This cover closes the inboard side of a motor wheel and turns with it on a fixed 17 mm axle. z is 0 at the shell's open face and runs into the wheel.

- Shell: bore 117.6, 2.2 deep, then 117 for the magnets' steel ring, which starts at z 2.5; face out to radius 65.5, eight M4 threads at radius 62.5.
- Tyre: its inner edge is at radius 68.3. From z 0 inward it sits on the shell's rim, radius 66.5, and the cover's flange keeps it on.
- 6003 bearing with C3 clearance, 35 x 10, z -5 to 5, outer ring held both ways. It carries up to 770 N radially and 205 N along the axle.
- Shaft seal, 28 x 4, z -10.7 to -6.7.
- Circlip on the axle, z -6 to -5, out to radius 12. It stands still, and is fitted through the cover's bore before the seal.
- Encoder ring, 47 bore, 55 outside, 1.8 thick, its reading face at z -3.7.
- Still parts inside: boards and screws, from radius 21.3 to 53.5, reach z -3.4; leads run at radius 22 and more, and cross toward the axle beyond z 10.
- The chassis stands still at z -12.5; its screw heads, between radius 21 and 48, reach z -9.75.
- The wheel runs warm. 400 covers a year.

The bearing seat must be true to the shell, or the magnets run out of centre. The cover is therefore turned from 6061-T6, with spigot and bearing seat cut in one chucking. The spigot is 2 mm long and 0.06 mm under the shell's bore.

Warm aluminium loosens on a steel bearing, so the seat is 0.025 mm tight. That grips up to about 60 K over room heat, and retaining compound holds the ring beyond. A shoulder holds the ring inboard, and a groove for a 35 mm circlip holds it from inside. The boss round it has a radius of 20.5 mm and ends at z 8.5, clear of the leads, with a chamfered rim.

The dish's floor lies at z -5.5, about 2 mm below the screw heads. A step of radius 23.45 on it centres the encoder ring.

The floor is 2.5 mm thick, which leaves 1.75 mm to the chassis's screw heads, and the screw flange 3 mm. A nose of radius 17 holds the seal and ends at z -11, leaving 1.5 mm to the chassis. The flange stops at radius 68, inside the tyre's edge.

CAD program (build123d, mm):

```python
"""Inner cover. Here z is 0 at the middle of the tyre, 17 mm further into the wheel than the shell's open face."""

import math
from build123d import *

CLEAR = {2.2: 2.4, 2.5: 2.9, 3: 3.4, 4: 4.5, 5: 5.5}  # clearance holes for screws
RIM_HALF = 17
LIP_R = 68
LIP_T = 3
FACE_Z = RIM_HALF + LIP_T
LEAD_IN = 0.5
BEARING_PRESS = 0.025
STATOR_R = 52
MAGNET_T = 3
AIR_GAP = 0.5
GLUE = 0.05
RING_IN_R = STATOR_R + AIR_GAP + MAGNET_T
RING_R = 58.5
BIG_BEARING, BIG_Z = (17, 35, 10), -22  # 6003: bore, outside, width; each ring lies between a shoulder and a circlip
SEAL_OD = 28
SEAL_W = 4
BORE_CLIP_GROOVE = 37
BORE_CLIP_SLOT = 1.6
BOSS_CHAMFER = 1.5
COVER_END, COVER_IN, COVER_OUT, COVER_NOSE = -8.5, -22.5, -25, -28
COVER_BOSS_R, COVER_NOSE_R, COVER_BORE_R, COVER_WALL_R, SPIGOT_L, SPIGOT_PLAY = 20.5, 17, 13, 58, 2, 0.06
REGISTER_STEP = 0.3  # the shell's bore is so much wider in radius round the spigot than further in, so that the magnets' knurled steel ring passes
COVER_SCREWS = 8
COVER_SCREW_R = 62.5
CODE_IN_R = 23.5
CODE_T = 1.8
HIGH = (Align.CENTER, Align.CENTER, Align.MAX)


def outline(corners, plane=Plane.XY):
    """A face through corners (u, v) or (u, v, corner radius)."""
    face = Face(Wire.make_polygon([c[:2] for c in corners]))
    for c in (c for c in corners if len(c) > 2 and c[2]):
        face = face.fillet_2d(c[2], [min(face.vertices(), key=lambda v: math.hypot(v.X - c[0], v.Y - c[1]))])
    return plane * (face if face.normal_at().Z > 0 else -face)


def section(corners):
    """Half the section of a round piece, through corners (radius, z)."""
    return outline(corners, Plane.XZ)


def annulus(inner, outer, low, high):
    return section([(inner, low), (outer, low), (outer, high), (inner, high)])


REGISTER_R = RING_R + REGISTER_STEP
BIG_SEAT_R = (BIG_BEARING[1] - BEARING_PRESS) / 2
BIG_END = BIG_Z + BIG_BEARING[2]
SPIGOT_R, SPIGOT_Z, SEAL_STOP = REGISTER_R - SPIGOT_PLAY / 2, SPIGOT_L - RIM_HALF, COVER_NOSE + SEAL_W + 0.3
COVER_BACK = [(COVER_NOSE_R - LEAD_IN, COVER_NOSE), (COVER_NOSE_R, COVER_NOSE + LEAD_IN), (COVER_NOSE_R, COVER_OUT), (COVER_WALL_R - 1.5, COVER_OUT),
              (COVER_WALL_R, COVER_OUT + 1.5), (COVER_WALL_R, -FACE_Z), (LIP_R - LEAD_IN, -FACE_Z), (LIP_R, LEAD_IN - FACE_Z)]
COVER_FRONT = [(LIP_R, -RIM_HALF), (SPIGOT_R, -RIM_HALF), (SPIGOT_R, SPIGOT_Z - LEAD_IN), (SPIGOT_R - LEAD_IN, SPIGOT_Z)]
COVER_SEAT = [(BIG_SEAT_R + LEAD_IN, COVER_END), (BIG_SEAT_R, COVER_END - LEAD_IN), (BIG_SEAT_R, BIG_Z), (COVER_BORE_R, BIG_Z)]
COVER_SEAL_SEAT = [(SEAL_OD / 2 + LEAD_IN, COVER_NOSE), (SEAL_OD / 2, COVER_NOSE + LEAD_IN), (SEAL_OD / 2, SEAL_STOP), (COVER_BORE_R, SEAL_STOP)]

pilot = CODE_IN_R - GLUE
dish = [(RING_IN_R, SPIGOT_Z), (RING_IN_R, COVER_IN), (pilot, COVER_IN), (pilot, COVER_IN + CODE_T), (COVER_BOSS_R, COVER_IN + CODE_T),
        (COVER_BOSS_R, COVER_END - BOSS_CHAMFER), (COVER_BOSS_R - BOSS_CHAMFER, COVER_END)]
with BuildPart() as cover:
    revolve(section([*COVER_BACK, *COVER_FRONT, *dish, *COVER_SEAT, *COVER_SEAL_SEAT[::-1]]), Axis.Z)
    revolve(annulus(COVER_BORE_R, BORE_CLIP_GROOVE / 2, BIG_END, BIG_END + BORE_CLIP_SLOT), Axis.Z, mode=Mode.SUBTRACT)
    with Locations((0, 0, -RIM_HALF)), PolarLocations(COVER_SCREW_R, COVER_SCREWS):
        Cylinder(CLEAR[4] / 2, LIP_T, align=HIGH, mode=Mode.SUBTRACT)

result = cover.part
```
